A carer sets the tilt of a lift's chest support by raising a knob; a sprung pin then drops into one of three holes. All distances are from the tilt axis, outward along the pin. The holes are 10.2 mm in diameter and 18 mm deep, in a steel rim of 57 mm radius. The pin slides in a steel guide bored 10 mm from 57.5 to 83, 8.5 mm to 93.5, and 6.2 mm to its end at 98, where a ball knob with an M5 thread, 9 mm deep, comes to rest. A coil spring, 8 mm outside and 6.6 inside, seats at the end of the 8.5 mm bore and needs about 21.5 mm when latched. The user's weight puts up to 210 N·m on the latch. One per lift, 100 a year.

The guide's three bores set the steps of the pin, and all are round, so it is turned from tempered 42CrMo4 and blackened.

The locking part is 9.9 mm in diameter and reaches in to 47 mm, which is 10 mm deep in the rim. The load there is 210 N·m / 53 mm = 4.0 kN. Shear is 4.0 kN / 77 mm² = 52 MPa. Bending over the 4.8 mm to the guide's mouth gives about 200 MPa.

A 1.5 mm cone at the tip finds the hole when the support is slightly off.

At 72 mm the pin steps down to a 6 mm stem, and the spring pushes on that shoulder. Lifted 11 mm, the shoulder meets the step in the guide at 83, and the tip is then 1 mm clear of the rim. The stem ends level with the guide, and 7 mm of M5 above it takes the knob, which stops the pin in its latched position.

The part in OpenSCAD (millimetres):

```openscad
// Latch pin.

$fn = 96;

LATCH_TIP = 47;
LATCH_SHOULDER = 72;
LATCH_TOP = 98;
// [diameter, z]
LATCH_PIN = [
    [8, LATCH_TIP],
    [9.9, LATCH_TIP + 1.5],
    [9.9, LATCH_SHOULDER],
    [6, LATCH_SHOULDER],
    [6, LATCH_TOP],
    [5, LATCH_TOP],
    [5, LATCH_TOP + 6.5],
    [4, LATCH_TOP + 7]
];

module half_section(outside) {
    inside = [[0, outside[len(outside) - 1][1]], [0, outside[0][1]]];
    polygon([for (c = concat(outside, inside)) [c[0] / 2, c[1]]]);
}

rotate_extrude()
    half_section(LATCH_PIN);
```
